- Keeps walls off one propeller of an 18 g indoor quadcopter. Four per aircraft, 800,000 a year.
- Datum: rotor axis, on the shell's flat shoulder; x points outward along the aircraft's diagonal, z up; mm.
- The propeller sweeps radius 17.5, from z 5.4 up. A flat wall at 45° to x, on either side, must meet this part first. Nothing may pass 18.5 in those two directions.
- Socket in the shoulder: a curved slot, radius 3.9 to 5.12 at the mouth, about 63° wide, centred on x. At z -3.3 its outer radius is 4.97, and its inner wall ends in a ledge, open below to radius 3.
- Two ribs on the shoulder, 2.15 high, have inner faces that start 2.35 off the centreline at x 3.2 and open 20.4° a side.
- A 1.5 m fall brings about 0.26 J. It may come off, unbroken, and must push back on by hand.

A part that must bend, let go and go back calls for PP, injection moulded; one shape fits all four corners.

The guard is an open loop of 1.5 x 2.4 mm bar, which saves mass over a solid plate. It reaches 21.2 mm along the diagonal and 18.5 mm in the two wall directions, 1 mm past the disc. Its flanks follow the shell's ribs with 0.2 mm of play. The tongue has only 0.12 mm at each end of its slot, so it takes side loads first; the ribs back it up if it gives.

One curved tongue, 4.7 mm long, fills the socket. It is 1.1 mm thick at the neck, where bending is greatest, and 0.55 mm behind the detent. The thin tip leaves room to spring outward by the detent's 0.4 mm and still clear the slot by 0.12 mm. The detent's back slopes 34°, so a hard pull frees the guard. Two crush ribs stand 0.04 mm proud of the slot and stop rattle.

The model, in FreeCAD:

```python
"""Guard."""

import math
import FreeCAD as App
import Part
from FreeCAD import Vector

ENVELOPE = 74
MOTOR_PITCH = 37
DRAFT = 1
LEAD_IN = 0.3
PAD_R = 5.95
GUARD_BAR, GUARD_H, GUARD_EDGE = 1.5, 2.4, 0.4
GUARD_CORNER_R, GUARD_CORNER_ANGLE = 3.2, 13
GUARD_CORNER_AT = ((ENVELOPE - MOTOR_PITCH) / 2 - GUARD_CORNER_R) / math.cos(math.radians(45 - GUARD_CORNER_ANGLE))
GUARD_ROOT_R, GUARD_ROOT_ANGLE, GUARD_ROOT_END = 3.9, 33.5, 5.7
TONGUE_T, TONGUE_TIP_T, TONGUE_L, TONGUE_NECK, TONGUE_ANGLE = 1.1, 0.55, 4.7, 1.1, 60
TONGUE_PLAY, TONGUE_RIB_ANGLES, TONGUE_CRUSH = 0.12, (-18, 18), 0.04  # two crush ribs take up the play
DETENT, DETENT_AT, DETENT_RAMP = 0.4, 3.3, 0.6  # its back slopes 34 degrees, so the guard pulls off unharmed


def lean(height, angle=DRAFT):
    return height * math.tan(math.radians(angle))


def polar(radius, angle):
    return Vector(radius * math.cos(math.radians(angle)), radius * math.sin(math.radians(angle)), 0)


def turned(outline, angle=360):
    """A solid of revolution about z from (radius, height) corners, centred on +x if it is a sector."""
    points = [Vector(radius, 0, height) for radius, height in outline]
    section = Part.Face(Part.makePolygon(points + points[:1]))
    body = section.revolve(Vector(0, 0, 0), Vector(0, 0, 1), angle)
    return body.rotated(Vector(0, 0, 0), Vector(0, 0, 1), -angle / 2)


def guard_side():
    """The guard's straight flank on +y: from the root's corner to where it meets the round corner."""
    root, centre = polar(GUARD_ROOT_R, GUARD_ROOT_ANGLE), polar(GUARD_CORNER_AT, GUARD_CORNER_ANGLE)
    way = centre - root
    angle = math.degrees(math.atan2(way.y, way.x) + math.asin(GUARD_CORNER_R / way.Length))
    return root, centre + polar(GUARD_CORNER_R, angle + 90), angle


def tongue():
    """The guard's plug: full at the neck, then thinner and narrower toward the tip, with a detent on its hollow side."""
    inner, outer, slim, crest = GUARD_ROOT_R, GUARD_ROOT_R + TONGUE_T, GUARD_ROOT_R + TONGUE_TIP_T, -DETENT_AT - DETENT_RAMP
    ridge, wide = outer + TONGUE_PLAY + TONGUE_CRUSH, outer * math.sin(math.radians(TONGUE_ANGLE / 2))
    blade = turned([(inner, GUARD_EDGE), (inner, -DETENT_AT), (inner - DETENT, crest), (inner - DETENT, crest - 0.2), (inner, -TONGUE_L), (slim - LEAD_IN, -TONGUE_L),
                    (slim, crest - 0.2), (outer - lean(TONGUE_NECK), -TONGUE_NECK), (outer, -0.15), (outer + 0.15, 0), (outer + 0.15, GUARD_EDGE)], angle=TONGUE_ANGLE)
    rib = turned([(slim, 0), (slim, -2 * TONGUE_NECK), (ridge - lean(TONGUE_NECK), -TONGUE_NECK), (ridge, 0)], angle=7)
    front = [(-wide, GUARD_H), (-wide, -TONGUE_NECK), (1 - wide, -TONGUE_L), (wide - 1, -TONGUE_L), (wide, -TONGUE_NECK), (wide, GUARD_H)]
    points = [Vector(0, y, z) for y, z in front]
    plug = blade.common(Part.Face(Part.makePolygon(points + points[:1])).extrude(Vector(PAD_R, 0, 0)))
    ribs = [rib.rotated(Vector(0, 0, 0), Vector(0, 0, 1), angle) for angle in TONGUE_RIB_ANGLES]
    return plug.fuse(ribs).removeSplitter()


def guard_outline(start, end, radius, flank):
    """A solid as high as the guard, symmetric about y = 0, whose flank runs from start to end and whose corners have the radius."""
    def mirrored(point):
        return Vector(point.x, -point.y, 0)

    centre = polar(GUARD_CORNER_AT, GUARD_CORNER_ANGLE)
    front = centre + polar(radius, GUARD_CORNER_ANGLE)
    middle = centre + polar(radius, (flank + 90 + GUARD_CORNER_ANGLE) / 2)
    curves = [
        Part.LineSegment(start, end),
        Part.Arc(end, middle, front),
        Part.Arc(front, Vector(front.Length, 0, 0), mirrored(front)),
        Part.Arc(mirrored(front), mirrored(middle), mirrored(end)),
        Part.LineSegment(mirrored(end), mirrored(start)),
        Part.Arc(mirrored(start), Vector(start.Length, 0, 0), start),
    ]
    return Part.Face(Part.Wire([curve.toShape() for curve in curves])).extrude(Vector(0, 0, GUARD_H))


def make_guard():
    """z = 0 is the face that lies on the pod's shoulder; the origin is on the rotor's axis."""
    root, corner, flank = guard_side()
    inward = polar(GUARD_BAR, flank - 90)
    eye = root + inward + polar((GUARD_ROOT_END - (root + inward).x) / math.cos(math.radians(flank)), flank)
    guard = guard_outline(root, corner, GUARD_CORNER_R, flank).cut(guard_outline(eye, corner + inward, GUARD_CORNER_R - GUARD_BAR, flank))
    rims = [edge for edge in guard.Edges if min(edge.CenterOfMass.z, GUARD_H - edge.CenterOfMass.z) < 0.01]
    guard = guard.makeFillet(GUARD_EDGE, [edge for edge in rims if edge.CenterOfMass.x > GUARD_ROOT_END + 1])
    return guard.fuse(tongue()).removeSplitter()


result = make_guard()
Part.show(result)
```
